- Holds three slip rings on the fixed yaw spindle of a small wind turbine, insulated from each other and from the spindle. Brushes on the turning head press on them.
- Heights are from the middle ring's centre.
- Rings: brass, 34 mm outside, 30 bore, 7 wide, centred at −10, 0 and +10.
- Each ring has a copper strip, 6 × 1 mm, soldered inside it. The strips rise at 120 degrees to each other, their legs centred 12.8 mm from the axis. At +18 they turn inward to eyes for the output leads, which hang down the middle.
- Spindle: a spigot 24 mm across, from −31 to −18, on a post 27 across.
- The finished stack must pass through a bearing bore of 40 mm.
- Load: three brushes at 3 N each. Up to 30 A a ring and 30 V between rings; damp air, carbon dust.
- 20,000 a year.

Separate insulating washers and rings would have to be stacked true and sealed against dust. I mould one sleeve through all three rings and round their strips, so nothing can shift or leak. PBT-GF30 insulates, stays stiff when warm and, in a V0 grade, does not feed a fire.

Between the rings the sleeve is 33 mm across. The tracks therefore stand 0.5 mm proud and can be skimmed together after moulding, so that they run true. The 3 mm lands between them keep carbon dust from bridging the rings easily. Beyond the outer rings, rims of 2.5 mm hold their faces.

The seat is 24.15 mm at its tight end, for a bonded joint on the 24 mm spigot. Above it the bore is 22.8 and narrows slightly from both ends toward the strips' arms, so that two cores can draw out and meet there. That leaves at least 3.6 mm of wall under the rings, enough to bury the strips' legs.

The model, in build123d:

```python
"""Ring sleeve. Moulded through the three rings and round their tags."""

import functools
import math
from build123d import *

EDGE = 0.5  # chamfer on turned edges
SPIGOT_D, SPIGOT_Z, SPIGOT_H, SPIGOT_PLAY = 24, -31, 13, 0.15  # the slip ring is bonded on here
RING_D, RING_BORE, RING_W = 34, 30, 7
SLEEVE_D = 33
RING_Z = (-10, 0, 10)
TAG_ANGLES = (180, 60, -60)
TAG_W, TAG_T, TAG_FOOT, TAG_TIP, TAG_EYE = 6, 1, 4.5, 3.2, 3.4
TAG_FROM, TAG_JOG, TAG_JOG_ANGLE, TAG_ARM_Z = -3, 1.4, 30, 18  # it steps in to clear the rings above
TAG_HEEL = math.sqrt(RING_BORE ** 2 - TAG_W ** 2) / 2
LEAD_R = 6.2  # where a lead is soldered into its tag's eye
SLEEVE_RIM, SLEEVE_TOP, SLEEVE_BORE, SLEEVE_DRAFT = 16, 20.5, 22.8, 0.55


def tan(degrees):
    return math.tan(math.radians(degrees))


def turned(points, mode=Mode.ADD):
    """Revolves an outline of (radius, z) or (radius, z, corner radius) about Z, in the part that is being built."""
    face = Face(Wire.make_polygon([(r, 0, z) for r, z, *_ in points]))
    for r, z, radius in (p for p in points if len(p) > 2):
        face = face.fillet_2d(radius, face.vertices().sort_by_distance((r, 0, z))[:1])
    return revolve(face, Axis.Z, mode=mode)


@functools.cache
def make_slip_ring():
    with BuildPart() as part:
        Cylinder(RING_D / 2, RING_W)
        Hole(RING_BORE / 2)
    return part.part


def tag_line(ring_z):
    """The corners of a tag's centre line: radius, z."""
    foot, knee = TAG_HEEL - TAG_T / 2, ring_z + TAG_FROM + TAG_FOOT
    return [(foot, ring_z + TAG_FROM), (foot, knee), (foot - TAG_JOG, knee + TAG_JOG / tan(TAG_JOG_ANGLE)), (foot - TAG_JOG, TAG_ARM_Z), (TAG_TIP, TAG_ARM_Z)]


def ring_tag(ring_z):
    """A copper strip: its foot is soldered inside a ring, its leg rises in the sleeve's wall, and its eye lies open at the top of the bore."""
    corners = tag_line(ring_z)
    with BuildPart() as part:
        with BuildLine(Plane.XZ):
            FilletPolyline(*corners, radius=1.5 * TAG_T)
        with BuildSketch(Plane.XY.offset(corners[0][1])), Locations((corners[0][0], 0)):
            Rectangle(TAG_T, TAG_W)
        sweep()
        with Locations((LEAD_R, 0, TAG_ARM_Z)):
            Hole(TAG_EYE / 2)
    return part.part


def ring_inserts():
    """The three rings, each with its tag and the solder behind the tag's foot."""
    ring, tags = make_slip_ring(), [ring_tag(z) for z in RING_Z]
    with BuildPart() as part:
        for z, angle, tag in zip(RING_Z, TAG_ANGLES, tags):
            with Locations(Rot(0, 0, angle)):
                add([Pos(0, 0, z) * ring, tag])
                with Locations((TAG_HEEL, 0, z)):
                    Box(2 * TAG_T, TAG_W, -2 * TAG_FROM)
    return part.part


def sleeve_outside():
    neck, rim = RING_BORE / 2, SLEEVE_D / 2
    return [(0, SPIGOT_Z), (neck, SPIGOT_Z), (neck, -SLEEVE_RIM - EDGE, 1), (rim, -SLEEVE_RIM), (rim, SLEEVE_RIM), (neck, SLEEVE_RIM + EDGE, 1), (neck, SLEEVE_TOP), (0, SLEEVE_TOP)]


def sleeve_bore():
    """The seat on the spigot, and above it two drafted bores that meet at the tags' arms."""
    seat, seat_top, bore, meet = (SPIGOT_D + SPIGOT_PLAY) / 2, SPIGOT_Z + SPIGOT_H + EDGE, SLEEVE_BORE / 2, TAG_ARM_Z + TAG_T / 2
    mouth, waist = seat + SPIGOT_H * tan(SLEEVE_DRAFT), bore - (meet - seat_top) * tan(SLEEVE_DRAFT)
    return [(0, SPIGOT_Z), (mouth + EDGE, SPIGOT_Z), (mouth, SPIGOT_Z + EDGE), (seat, seat_top), (bore, seat_top + 3 * EDGE),
            (waist, meet), (bore, SLEEVE_TOP), (0, SLEEVE_TOP)]


inserts = ring_inserts()
with BuildPart() as part:
    turned(sleeve_outside())
    turned(sleeve_bore(), Mode.SUBTRACT)
    add(inserts, mode=Mode.SUBTRACT)

result = part.part
```
